An M8 brass screw pushes the tension roller of a track belt, and this part is the nut and abutment that it works against. It bridges two side plates 90 mm apart, square to the screw. Each side plate offers two M4 screws, 13 mm below and 22 mm above the screw's axis. The push is 0.75 kN as set and about 1.3 kN under full drive. A lock nut 13 mm across flats bears on the outer face. The place is open to the sea. A serrated washer under the lower M4 screw of the inner side plate bonds the part to the frame's zinc anodes. 40 pieces a year are needed.

This is a short beam loaded at its middle. With 1.3 kN over 90 mm the moment is 1,300 x 90 / 4 = 29 N m. I mill it from 6061-T6 plate, 53 mm high and 8 mm thick. Across the M8 hole 45 mm remains, a modulus of 480 mm³, and the stress is 61 MPa.

The 8 mm also gives the screw one diameter of thread, and room for M4 threads in the ends. Those are 13 mm deep at mid-thickness. The lower two lie nearer the screw and take 22/35 of the push, about 410 N each. The plate reaches 10 mm past the lower screws and 8 mm past the upper ones, enough metal round each thread. Two long edges of the outer face have 1.5 mm chamfers. Anodising protects its faces. The threads are masked, so they lie bare against brass and stainless steel, and there it is the zincs that protect the aluminium. The screw with the serrated washer goes in without threadlocker, to keep that contact.

CAD program (build123d, mm):

```python
"""Tension plate."""

from build123d import *

SIDES = (-1, 1)
SOUTH = (Align.CENTER, Align.CENTER, Align.MAX)
PITCH = {3: 0.5, 4: 0.7, 5: 0.8, 6: 1, 8: 1.25, 10: 1.5}
TRACK_SPAN = 90  # between the side plates
TENSION_T, TENSION_LOW, TENSION_HIGH, TENSION_CHAMFER = 8, -23, 30, 1.5  # the plate's edges, from the screw
TENSION_HOLES = (TENSION_LOW + 10, TENSION_HIGH - 8)


def facing(point, way):
    """A place on a face that looks this way."""
    return Plane(origin=point, z_dir=way).location


def drilled(d, depth):
    Cylinder(d / 2, depth, align=SOUTH, mode=Mode.SUBTRACT)


def tapped(d, depth):
    """A blind thread, with two pitches of core hole under it."""
    drilled(d, depth)
    drilled(d - PITCH[d], depth + 2 * PITCH[d])


with BuildPart() as plate:
    with Locations((0, TENSION_LOW, 0)):
        Box(TRACK_SPAN, TENSION_HIGH - TENSION_LOW, TENSION_T, align=(Align.CENTER, Align.MIN, Align.MAX))
    chamfer(plate.edges().filter_by(Axis.X).group_by(Axis.Z)[-1], TENSION_CHAMFER)
    drilled(8, TENSION_T)
    with Locations(*[facing((s * TRACK_SPAN / 2, v, -TENSION_T / 2), (s, 0, 0)) for s in SIDES for v in TENSION_HOLES]):
        tapped(4, 13)

result = plate.part
```
